The front of a welding torch is live, and the collision sensor that carries it must not be. One piece joins the sensor's steel shaft to the brass neck holder and separates them electrically. Datum: the shaft's shoulder, x forward. Sizes in mm.

- Shaft: 16 at the shoulder, then a plug of 14.04, 17 long, with a 7 gas duct.
- Holder: bore of 20 from its rear face at x 2 to a floor at x 20.6; its rear is 28 across.
- Gas and a wire liner of 4 pass along the axis.
- A slug of 4.9 must reach the plug from the side at x 10.5, where the plug has a flat 6.2 from the axis.
- No play: the tool point hangs more than 200 ahead. A collision bends the joint with up to 10 N m.
- Welding voltage, about 100 V at most; spatter is kept off by a boot.
- 400 a year.

Strength in squeeze and insulation are both needed, in a round shape. Phenolic laminate offers both and is turned to size, with one cross hole drilled after.

The form is a cup. Its wall follows from the two neighbours: (20.06 - 14) / 2 = 3 mm. The outside is 0.06 mm over the holder's bore and the shaft's plug is 0.04 mm over the cup's, so both fits press and nothing rattles. Bending of 10 N m peaks at about 6 x 10,000 / (14 x 17²) = 15 MPa on the plug's seat, which laminate bears easily.

A flange 2 mm thick and 23 mm across keeps shoulder and holder apart. Over its surface the way from shaft to holder is about 5.5 mm.

At the front a 3 mm web stands between the plug's end and the holder's floor, with 0.3 mm free on both sides so that the flange alone sets the depth. An 8 mm hole in it passes liner and gas. The side hole is 5 mm. The shortest ways from shaft to holder lead through these two holes: 3.6 mm through the web's and about 3.5 mm along the slug. For 100 V some 2 mm is enough, even in dirt.

CAD program (FreeCAD, mm):

```python
"""Holder insulator."""

import FreeCAD as App
import Part
from FreeCAD import Vector

BREAK, LEAD = 0.3, 0.5  # broken edge, lead-in chamfer
PRESS = 0.02
GAS_DUCT = 7
PLUG_D = 14
PLUG_END = 138
NECK_HOLDER_X = 123
PLUG_SCREW_X = 131.5
PLUG_FLAT = 6.2
ISOLATOR_D = 20
ISOLATOR_FLANGE_D = 23
ISOLATOR_FLANGE_T = 2
ISOLATOR_WEB = 3
ISOLATOR_PLAY = 0.3
SLUG_D = 4.9
ISOLATOR_X, ISOLATOR_END = NECK_HOLDER_X - ISOLATOR_FLANGE_T, PLUG_END + ISOLATOR_PLAY + ISOLATOR_WEB


def half_section(*corners):
    """The sketch of a turned piece from corners (station, diameter) or (station, diameter, chamfer)."""
    spots, points = [Vector(c[0], c[1] / 2, 0) for c in corners], []
    for k, corner in enumerate(corners):
        beside = (spots[k - 1], spots[(k + 1) % len(spots)])
        points += [spots[k] + (other - spots[k]).normalize() * corner[2] for other in beside] if len(corner) > 2 else [spots[k]]
    return Part.Face(Part.makePolygon(points + points[:1]))


top = ISOLATOR_D / 2 + 0.1
SLUG_HOLE = Part.makeCylinder((SLUG_D + 0.1) / 2, top - PLUG_FLAT, Vector(PLUG_SCREW_X - ISOLATOR_X, top, 0), Vector(0, -1, 0))

d, end = ISOLATOR_D + 3 * PRESS, ISOLATOR_END - ISOLATOR_X
profile = half_section((0, PLUG_D, LEAD), (0, ISOLATOR_FLANGE_D, BREAK), (ISOLATOR_FLANGE_T, ISOLATOR_FLANGE_D), (ISOLATOR_FLANGE_T, d), (end, d, LEAD), (end, GAS_DUCT + 1),
                       (end - ISOLATOR_WEB, GAS_DUCT + 1), (end - ISOLATOR_WEB, PLUG_D))
part = profile.revolve(Vector(0, 0, 0), Vector(1, 0, 0), 360)

result = part.cut(SLUG_HOLE).removeSplitter()
Part.show(result)
```
